Job: keep a gripper's fingers parallel. A link on the front and one on the back of the palm guide each finger alongside its crank, so we use four per gripper, 400 a year, all alike.

Its two pivots are 31 apart, each a 5 mm sleeve clamped by an M4 screw. Take the palm's face as z = 0. At the first pivot the link runs on that face; at the second it runs on the finger, whose face is at z = 1. At both, a screw head or nut stands at z = 5.6. Allow 0.4 of end play in all across the two links of a pair.

The next link's pivot is 10 away on the palm, and the finger thickens from 4.4 ahead of its pin. Each link carries up to 8 N along its length, and swings 80°. Indoor use.

With 8 N lengthwise, strength is no issue: a bar 5 x 3 sees 8 / 15 = 0.5 MPa of direct stress. It lies up to 1.2 off the middle of its bosses, so bending adds up to 8 x 1.2 / 7.5 = 1.3 MPa. PLA bears the 1.8 MPa in all with ease. What matters is free, square running on the sleeves.

So each end has a boss much deeper than the bar. The one on the palm is 5.4 deep and the one on the finger 4.4, because the finger's face stands 1 mm higher. Each stops 0.2 short of the face it runs on. Two links make up the 0.4 of end play, and the bar stays level.

The bosses are 8 across. That leaves 2 mm to the next link's boss at a spacing of 10, and 0.4 to the thick part of the finger. Round the hole, 1.5 mm of wall remains.

The link is printed solid in PLA on its outer face with the bosses up, so it needs no support. Both eyes are reamed to 5.03 with a small lead-in at each end. Turned over, the same link fits the back.

CAD program (OpenSCAD, mm):

```openscad
// Guide link. From the palm's pivot along x; z as on the palm's front.

$fn = 96;
eps = 0.01;

FIT = 0.3;  // size of the lead-in at each end of a hole
M4_SLEEVE = 5;
PIVOT_PLAY = 0.03;
M4_RUN = M4_SLEEVE + PIVOT_PLAY;
PALM_T = 5;
LINK_L = 31;
LINK_W = 5;
LINK_T = 3;
LINK_END_D = 8;
LINK_FACE = 5.6;
END_PLAY = 0.2;  // on each side of a pivot
SHANK_T = 7;
FINGER_Z = -(PALM_T + SHANK_T) / 2;

// A pivot's hole along z with a lead-in at both ends.
module pivot_hole(d, low, high) {
    rotate_extrude()
        polygon([
            [0, low - eps],
            [d / 2 + FIT, low - eps],
            [d / 2 + FIT, low],
            [d / 2, low + FIT],
            [d / 2, high - FIT],
            [d / 2 + FIT, high],
            [d / 2 + FIT, high + eps],
            [0, high + eps]
        ]);
}

FINGER_FRONT = FINGER_Z + SHANK_T;

// x of each pivot and the height of the face that its end rests on
PIVOTS = [[0, 0], [LINK_L, FINGER_FRONT]];

difference() {
    union() {
        translate([0, -LINK_W / 2, LINK_FACE - LINK_T])
            cube([LINK_L, LINK_W, LINK_T]);
        for (p = PIVOTS)
            translate([p[0], 0, p[1] + END_PLAY])
                cylinder(d = LINK_END_D, h = LINK_FACE - p[1] - END_PLAY);
    }
    for (p = PIVOTS)
        translate([p[0], 0, 0])
            pivot_hole(M4_RUN, p[1] + END_PLAY, LINK_FACE);
}
```
